A drone's body is closed by this roof, which also carries a sprung camera deck. The deck hangs only 4.5 mm above it and moves, so nothing may stand up beneath the deck.

From the aircraft's middle (x forward, y left, mm), it meets:
- four arm roots at 51.5° either side of nose and tail, M4 at 58 and 78 out; each pushes inward with up to 290 N
- M3 posts at (88, ±25) and (123, ±22); the front two also take deck mounts
- four more deck mounts, M3, at (58, ±36) and (−6, ±32), up to 20 N each, screwed from above with no access below
- battery sockets, 30 × 15, rising through at (0, ±55)
- antenna sockets, 6.35 diameter, at (−24, ±39)
- a 20 wide pilot camera at x 130, which swings up through roof height
- speed controllers at x 0 and capacitors near x −48, both needing air
- leads rising near (27, ±33) and (80, 0)

Dry use; 60 a year.

The roof is a flat plate with many openings, so I rout it from 4 mm phenolic laminate. It insulates around the battery sockets. The arm screws' countersinks leave 1.8 mm of straight hole, where 290 N on two M4 screws bears at 290 / (2 × 4 × 1.8) = 20 MPa, which this laminate takes.

The 4.5 mm gap above decides the fixings. The arm screws and the two rear post screws are countersunk flush. The four free deck mounts get 4.2 mm holes for knurled nuts pressed in from below, since no spanner reaches them once the body is shut. The front mounts use plain 3.4 mm holes, and their screws go on into the posts.

A notch 23 mm wide, from x 122 to the nose, lets the pilot camera swing up. The battery sockets pass through 32 × 17 mm windows, 1 mm clear along the sides, which leaves a 3.5 mm web at the waist. Two vents lie over the speed controllers and capacitors, and three smaller windows pass the leads. Window corners have a 4.5 mm radius, so a stout cutter can run round them.

The part in CadQuery (millimetres):

```python
"""Top plate."""

from math import cos, radians, sin
import cadquery as cq

CLEAR = {2: 2.4, 3: 3.4, 4: 4.5}
SINK = {3: 6.72, 4: 8.96}  # ISO 10642 heads
PRESS_NUT_HOLE = 4.2
PLATE_T = 4
NOSE_X, NOSE_Y, NECK_X, REAR_X, REAR_Y, WAIST = 134, 33, 96, -66, 40, (18, 67)
SHOULDER = (72, 48)  # where the neck widens toward the front arms
NOTCH_X, NOTCH_Y = 122, 11.5
LOBE = (85.5, 16)  # reach along the arm and half width
CORNER_R, WINDOW_R = 4, 4.5
NOSE_POST, NECK_POST = (123, 22), (88, 25)
CABLE_WINDOWS = [(27, 33, 10, 10), (27, -33, 10, 10), (80, 0, 10, 14)]  # x, y, length, width
TOP_VENTS = [(0, 0, 22, 30), (-48, 0, 18, 34)]  # over the speed controllers and the capacitors
ARM_ANGLE = 51.5
ROOT_SCREWS = (58, 78)
SOCKET_Y = 55
SOCKET_SIZE = (30, 15, 24)
ANTENNA_AT = (-24, 39)
NUT_DAMPERS = [(58, 36), (-6, 32)]
ARM_ANGLES = [ARM_ANGLE, -ARM_ANGLE, 180 + ARM_ANGLE, 180 - ARM_ANGLE]


def polar(r, angle, across=0):
    a = radians(angle)
    return (r * cos(a) - across * sin(a), r * sin(a) + across * cos(a))


def both(*points):
    return [(x, side * y) for x, y in points for side in (1, -1)]


ROOT_HOLES = [polar(r, a) for a in ARM_ANGLES for r in ROOT_SCREWS]
SOCKET_AT = both((0, SOCKET_Y))
TOP_WINDOWS = CABLE_WINDOWS + TOP_VENTS + [(x, y, SOCKET_SIZE[0] + 2, SOCKET_SIZE[1] + 2) for x, y in SOCKET_AT]


def mirrored(half):
    return half + [(x, -y) for x, y in reversed(half)]


def body_outline():
    reach, half = LOBE
    front = [polar(reach, ARM_ANGLE, -half), polar(reach, ARM_ANGLE, half), WAIST]
    nose = [(NOTCH_X, NOTCH_Y), (NOSE_X, NOTCH_Y)]
    rear = [(-x, y) for x, y in reversed(front)]
    return mirrored(nose + [(NOSE_X, NOSE_Y), (NECK_X, NOSE_Y), SHOULDER] + front + rear + [(REAR_X, REAR_Y)])


plate = cq.Workplane("XY").polyline(body_outline()).close().extrude(PLATE_T).edges("|Z").fillet(CORNER_R)

for x, y, length, width in TOP_WINDOWS:
    window = (
        cq.Workplane("XY")
        .box(length, width, PLATE_T, centered=(True, True, False))
        .edges("|Z")
        .fillet(WINDOW_R)
    )
    plate = plate.cut(window.translate((x, y, 0)))

plate = (
    plate.faces(">Z")
    .workplane(origin=(0, 0, PLATE_T))
    .pushPoints(both(NOSE_POST))
    .hole(CLEAR[3])
    .pushPoints(both(*NUT_DAMPERS))
    .hole(PRESS_NUT_HOLE)
    .pushPoints(both(ANTENNA_AT))
    .hole(6.5)
)
for d, holes in ((3, both(NECK_POST)), (4, ROOT_HOLES)):
    plate = plate.pushPoints(holes).cskHole(CLEAR[d], SINK[d], 90)

result = plate
```
